Service staff need to get at a motor and its drive board from above, inside a tower on a robot's arm. Please design the tower's removable top. x runs along the arm from its pivot, z up from the bench.

The tower's wall ends at z = 232.1, level back from x = 186 and falling by 10° in front of it. Its outline there, but for a groove 1.2 mm high and 0.6 mm deep right under the edge, has a front radius of 34.7 mm about x = 200, and a round back of 36 mm radius that reaches x = 121.6. Inside the wall a neck rises 6 mm higher, its face 2.6 mm in from the outside. On each side the neck has a barb from x = 166 to 182, standing out 0.7 mm, with a flat underside at z = 234.95.

The board's top edge is at z = 241, x = 152 to 154. The encoder, 32 mm across at x = 200, reaches z = 233. Indoors; 1,000 a year.

The neck and its barbs call for a lid that snaps on, moulded in PC-ABS, which is tough enough to be prised off now and then. Its 2.5 mm skirt slides over the neck with 0.1 mm of room.

A slit in each side, 16.6 by 1.2 mm, takes the barb with 0.3 mm to spare at both ends. The skirt spreads 0.6 mm a side to pass the barbs, and a flat blade in the slits frees it again. The slits lie in the second of two grooves that run round the skirt, so they hardly show. Slides on both sides of the mould form grooves and slits together.

The roof is level back from x = 186, and falls by 10° in front, parallel to the seam 13.9 mm below. Its underside at z = 243.5 clears the board by 2.5 mm, and the sloping part clears the encoder by about 5 mm. The roof's edge is rounded by 1.2 mm.

CAD program (CadQuery, mm):

```python
"""Rear arm cap."""

import math
import cadquery as cq

LINK = 200
WALL, DRAFT = 2.5, 0.6
INSIDE_R = WALL / 2
SLOPE = 10  # of the tower's roof, in front of its crease
GROOVES, GROOVE_W, GROOVE_DEEP, ROOF_EDGE = (6.5, 10.5, 14.5), 1.2, 0.6, 1.2
SEAM = GROOVES[-1] - GROOVE_W / 2  # a link's roof is a cap that snaps on; its seam lies in the lowest groove
NECK_BARB = (12, 16)
TOWER_LEAN, TOWER_BLEND, TOWER_LIP = 8, 36, 4

# The rear arm: a beam between two radii, with a tower at its far end
ROOT, END = 41, 36
BOTTOM, TOP = 103, 134
HEEL = 93  # x where the tower's back meets the beam
CREASE, ROOF = 186, 246
TOWER_FOOT = 200  # the tower is drawn from here up, well below the cap's seam


def tan(degrees):
    return math.tan(math.radians(degrees))


def beam_outline(root, end, z):
    """Two circles a link apart, and their tangents."""
    turn = math.acos((root - end) / LINK)
    ax, ay = root * math.cos(turn), root * math.sin(turn)
    bx, by = LINK + end * math.cos(turn), end * math.sin(turn)
    return (
        cq.Workplane("XY", origin=(0, 0, z))
        .moveTo(ax, ay)
        .threePointArc((-root, 0), (ax, -ay))
        .lineTo(bx, -by)
        .threePointArc((LINK + end, 0), (bx, by))
        .close()
        .val()
    )


def under_roof(depth=0.0):
    """All that lies depth or more under a roof that is level up to its crease and falls from there."""
    z = ROOF - depth
    return (
        cq.Workplane("XZ")
        .polyline([(-100, 0), (CREASE + 100, 0), (CREASE + 100, z - 100 * tan(SLOPE)), (CREASE, z), (-100, z)])
        .close()
        .extrude(100, both=True)
    )


def behind_tower(inset):
    """The air behind the tower's leaning, round back."""
    taper, lean = (ROOT - END) / LINK, math.radians(TOWER_LEAN)
    rise = 32  # from the lip to the blend's centre
    centre_x, centre_z = HEEL - math.sqrt(TOWER_BLEND**2 - rise**2), TOP + TOWER_LIP + rise
    radius = TOWER_BLEND + inset
    foot_x, foot_z = centre_x + radius * math.cos(lean), centre_z - radius * math.sin(lean)
    head_z = ROOF + 5
    head_x = foot_x + (head_z - foot_z) * tan(TOWER_LEAN)

    def level(x, z):
        r = (ROOT - inset - x * taper - (z - BOTTOM) * tan(DRAFT)) / (1 + taper) + 0.12
        return (
            cq.Workplane("XY", origin=(0, 0, z))
            .moveTo(x + r, r)
            .threePointArc((x, 0), (x + r, -r))
            .lineTo(x + r, -60)
            .lineTo(-60, -60)
            .lineTo(-60, 60)
            .lineTo(x + r, 60)
            .close()
            .val()
        )

    return cq.Workplane(obj=cq.Solid.makeLoft([level(foot_x, foot_z), level(head_x, head_z)], True))


def tower_form(inset=0.0):
    """The tower's solid outside, or what lies inset within it."""
    outlines = []
    for z in (TOWER_FOOT, ROOF + 2):
        narrow = inset + (z - BOTTOM) * tan(DRAFT)
        outlines.append(beam_outline(ROOT - narrow, END - narrow, z))
    return (
        cq.Workplane(obj=cq.Solid.makeLoft(outlines, True))
        .intersect(under_roof(inset))
        .cut(behind_tower(inset))
    )


def round_roof(form, radius):
    """Round the rim of a tower's roof, but not its crease."""
    return (
        form.faces()
        .filter(lambda f: f.geomType() == "PLANE" and f.normalAt().z > 0.9)
        .edges()
        .filter(lambda e: abs(e.Center().x - CREASE) > 0.01)
        .fillet(radius)
    )


def roof_band(upper, lower):
    """The layer between two depths under a roof."""
    return under_roof(upper).cut(under_roof(lower))


# A tower with its roof's edge rounded and grooves under it
cap = round_roof(tower_form(), ROOF_EDGE)
core = tower_form(GROOVE_DEEP)
for depth in GROOVES[:-1]:
    cap = cap.cut(roof_band(depth - GROOVE_W / 2, depth + GROOVE_W / 2).cut(core))

# The inside, with a radius where its walls meet the roof
room = round_roof(tower_form(WALL), INSIDE_R)
cap = cap.cut(under_roof(SEAM)).cut(room)

# It is prised off at the two slits in its lower groove
before, long = NECK_BARB
slits = cq.Workplane("XY", origin=(CREASE - before, 0, ROOF - GROOVES[1])).box(long + 2 * 0.3, 2 * ROOT, GROOVE_W)

result = cap.cut(slits)
```
